The output shaft and last wheel of a servo take 1.35 N·m from a steel pinion of 10 teeth, module 0.5 and shift +0.5, at 10.8 mm centres and 3.2 to 1. Heights are from the underside of the wheel. Ball bearings of 5 mm bore at -6.5 to -3.5 mm and of 6 mm bore at 7.6 to 11.1 mm carry it. Its top, at 18.4 mm, has a standard 25-tooth spline, 5.9 mm across, and takes an M3 screw for a horn that pulls sideways with 182 N at 21.1 mm. A sensor shaft with flats 1.64 mm apart enters its foot and must follow without play. Blocks 5.6 mm out, between -3.2 and -0.3 mm, end its travel. It may weigh 6 g; 20,000 a year.

At about 1.5 cm³, steel would weigh 12 g; aluminium 7075-T6 weighs 4.2 g. The price is flanks near the alloy's limit at stall, so I make the wheel 5 mm wide and shift its 32 teeth by +0.16, which thickens the roots.

Both journals are turned in one holding, 0.015 mm under the bearing bores. Anodising adds 0.005 mm to each diameter and leaves the 0.01 mm of the model, so the shaft slides in. A shoulder rests on the lower bearing, and 0.15 mm stays free under the upper one.

The spline has straight V flanks that run out into a 5.3 mm neck, below their root, so the broach has room to end. There the horn's pull bends the shaft with 182 x 7.1 / 13.1 = 99 MPa.

The stop lug is 3 mm wide and reaches 7.3 mm from the axis, inside the tooth roots, so the hob passes it. The foot's slot is 1.60 mm wide and grips the sensor's flats by 0.04 mm. The part is clear anodised.

The model, in CadQuery:

```python
"""Output gear. The underside of the wheel is at z = 0."""

import math
import cadquery as cq

lead_in = 0.3
metal_slip = 0.01
pressure_angle = 20
metal_thinning = 0.02
anodise_t = 0.005
output_teeth = (0.5, 32, 0.16, metal_thinning + anodise_t, 0.03)  # module, count, shift, thinning, topping


def tip_d(teeth):
    module, count, shift, _, topping = teeth
    return round(module * (count + 2 + 2 * shift) - 2 * topping, 2)


def root_d(teeth):
    module, count, shift, _, _ = teeth
    return round(module * (count - 2.5 + 2 * shift), 2)


deck_top = 21.4
bush_l = 1.8
bush_proud = 0.1
lower_bush_z = deck_top + bush_proud - bush_l
upper_bush_z = 32.1
end_float = 0.05
first_pinion_l = 3
first_z = lower_bush_z + bush_l + end_float
third_z = first_z + first_pinion_l + end_float
upper_bearing, lower_bearing = (6, 13, 3.5), (5, 11, 3)
upper_bearing_z, lower_bearing_top = upper_bush_z + bush_proud, deck_top - lead_in
lower_bearing_z = lower_bearing_top - lower_bearing[2]
output_z, output_wheel_t, upper_shaft_d, lower_shaft_d = third_z, 5, 6.4, 5.6
output_float, journal_lead = 0.15, 0.2  # the shaft slides in both bearings, so that neither fitting it nor closing the case loads the balls
output_foot_z = lower_bearing_z - journal_lead
lug_w, lug_r, lug_h, lug_root_r = 3, 7.3, 2.6, 3.5  # the travel stop, cut from the solid under the wheel
slot_l = 3.6
slot_w = 1.6
slot_depth = 2.2
horn_screw_d = 3
horn_tap_depth = 5.8
horn_drill_d = 2.5
horn_drill_depth = 7
spline_d, spline_root_d, spline_count, spline_land = 5.9, 5.36, 25, 0.08
spline_top_z, spline_l, spline_chamfer, neck_d, neck_l = 43, 3.7, 0.4, 5.3, 0.7


def polar(r, angle):
    return r * math.cos(angle), r * math.sin(angle)


def flank(teeth, steps=4):
    """Radius and half the tooth's angle, up one involute flank."""
    module, count, x, thinning, _ = teeth
    alpha = math.radians(pressure_angle)
    base = module * count / 2 * math.cos(alpha)
    half = (math.pi / 2 + 2 * x * math.tan(alpha) - thinning / module) / count + math.tan(alpha) - alpha
    rolls = [math.sqrt(max((d / 2 / base) ** 2 - 1, 0)) for d in (root_d(teeth), tip_d(teeth))]
    rolls = [rolls[0] + (rolls[1] - rolls[0]) * k / steps for k in range(steps + 1)]
    return [(base * math.hypot(1, t), half - t + math.atan(t)) for t in rolls]


def gear_outline(teeth):
    """A spur gear with a tooth on +x."""
    count = teeth[1]
    side, root, pitch = flank(teeth), root_d(teeth) / 2, 2 * math.pi / count
    (foot, foot_half), (tip, tip_half) = side[0], side[-1]
    outline = cq.Workplane("XY").moveTo(*polar(root, -foot_half))
    for at in (k * pitch for k in range(count)):
        rising = [polar(r, at - half) for r, half in side]
        falling = [polar(r, at + half) for r, half in reversed(side)]
        if foot > root + 1e-3:
            outline = outline.lineTo(*rising[0])
        outline = (
            outline.spline(rising[1:], includeCurrent=True)
            .threePointArc(polar(tip, at), polar(tip, at + tip_half))
            .spline(falling[1:], includeCurrent=True)
        )
        if foot > root + 1e-3:
            outline = outline.lineTo(*polar(root, at + foot_half))
        outline = outline.threePointArc(polar(root, at + pitch / 2), polar(root, at + pitch - foot_half))
    return outline.close()


def spline_groove(at=0):
    """Corners of one V groove of the output spline, about the direction at."""
    half, tip_land, root_land = math.pi / spline_count, spline_land / spline_d, spline_land / spline_root_d
    corners = [(spline_d, tip_land - half), (spline_root_d, -root_land), (spline_root_d, root_land), (spline_d, half - tip_land)]
    return [polar(d / 2, at + angle) for d, angle in corners]


def spline_outline(z):
    corners = [corner for k in range(spline_count) for corner in spline_groove(2 * math.pi * k / spline_count)]
    return cq.Workplane("XY", origin=(0, 0, z)).polyline(corners).close()


def turned(*corners):
    """A round piece, from the radius and height of its corners."""
    return cq.Workplane("XZ").polyline(corners).close().revolve(360, (0, 0, 0), (0, 1, 0))


def make_lug():
    """The travel stop on +x, blended into the shaft, hanging from z = 0."""
    arm = cq.Workplane("XY").rect(2 * lug_r, lug_w, centered=(False, True)).extrude(-lug_h)
    return (
        cq.Workplane("XY")
        .circle(lower_shaft_d / 2)
        .extrude(-lug_h)
        .union(arm)
        .edges("|Z")
        .edges("<X")
        .fillet(lug_root_r)
        .intersect(cq.Workplane("XY").circle(lug_r).extrude(-lug_h))
    )


lug, spline_r = make_lug(), spline_d / 2
foot, lower_shoulder, upper_shoulder, top = (z - output_z for z in (output_foot_z, lower_bearing_top, upper_bearing_z - output_float, spline_top_z))
lower_r, upper_r, neck = (lower_bearing[0] - metal_slip) / 2, (upper_bearing[0] - metal_slip) / 2, top - spline_l - neck_l
gear = (
    turned((0, foot), (lower_r - journal_lead, foot), (lower_r, foot + journal_lead), (lower_r, lower_shoulder), (lower_shaft_d / 2, lower_shoulder),
           (lower_shaft_d / 2, 0), (upper_shaft_d / 2, 0), (upper_shaft_d / 2, upper_shoulder), (upper_r, upper_shoulder), (upper_r, neck - lead_in),
           (spline_r, neck), (neck_d / 2, neck), (neck_d / 2, top - spline_l), (0, top - spline_l))
    .union(gear_outline(output_teeth).extrude(output_wheel_t))
    .union(lug)
    .union(spline_outline(top - spline_l).extrude(spline_l))
    .cut(turned((spline_r - spline_chamfer, top), (spline_r + 1, top), (spline_r + 1, top - spline_chamfer - 1)))
)

# Slot for the potentiometer, with a lead-in, and the hole for the horn screw
gear = (
    gear.cut(cq.Workplane("XY", origin=(0, 0, foot)).slot2D(slot_l, slot_w).extrude(slot_depth))
    .faces("<Z")
    .wires(cq.selectors.LengthNthSelector(0))
    .edges()
    .chamfer(lead_in)
    .cut(turned((0, top), (horn_screw_d / 2, top), (horn_screw_d / 2, top - horn_tap_depth), (horn_drill_d / 2, top - horn_tap_depth),
                (horn_drill_d / 2, top - horn_drill_depth), (0, top - horn_drill_depth - 0.3 * horn_drill_d)))
)

result = gear
```
